- Keeps the noise of a video processor and its flash memory away from a 2.4 GHz radio on the same circuit board, inside a pocket drone.
- It is soldered to the board's underside, in the same oven pass as other parts.
- Datum: board's centre, on its underside.
- Height: the drone's floor is 1.6 mm away and must not touch it, even when the floor is pressed a little.
- Along x: a sensor ends at 3 mm, a card socket begins at 26.9 mm.
- Along y: the board's edges come as near as 10.6 mm to the centre line, and 8.4 mm from x = 21.7 mm on.
- The chips want as much height under it as can be had.
- It carries no load but its own weight in a 1.5 m fall.
- 30,000 a year.

Thin sheet gives the chips the most height, so I take 0.2 mm. At 1.35 mm overall the can leaves 1.15 mm inside and 0.25 mm to the floor.

It measures 19 x 16 mm and sits with its centre at x = 16. That leaves 3.5 mm to the sensor and 1.4 mm to the card socket, enough for solder pads on both sides. Across, it stays 0.4 mm inside the board's nearest edge.

Nickel silver takes solder without plating, which saves a step after cutting. A progressive die notches the strip and bends the long sides, and a multi-slide folds the ends; 30,000 a year pay for these tools.

The four corners stay open: each wall ends 0.8 mm short, so the sides fold up without drawing the metal. The gaps are about 0.85 mm wide. A wave at 2.4 GHz is 125 mm long, so little passes. The bends have an inside radius of 0.2 mm, equal to the sheet's thickness, which this alloy folds without cracks.

CAD program (build123d, mm):

```python
"""Shield can. Stands on z = 0, with open corners.

The origin is on the board's underside at x = 16; z points down in the drone, away from the board.
"""

from build123d import *

SHIELD = (19, 16, 1.35)
SHIELD_T = 0.2
SHIELD_CORNER = 0.8
FROM_Y = (Align.CENTER, Align.MIN)

length, width, height = SHIELD
with BuildPart() as can:
    for plane, span, run in ((Plane.XZ, length, width), (Plane.YZ, width, length)):
        with BuildSketch(plane) as section:
            Rectangle(span, height, align=FROM_Y)
            fillet(section.vertices().group_by(Axis.Y)[-1], 2 * SHIELD_T)
            with BuildSketch(mode=Mode.SUBTRACT) as inside:
                Rectangle(span - 2 * SHIELD_T, height - SHIELD_T, align=FROM_Y)
                fillet(inside.vertices().group_by(Axis.Y)[-1], SHIELD_T)
        extrude(amount=run / 2 - SHIELD_CORNER, both=True)

result = can.part
```
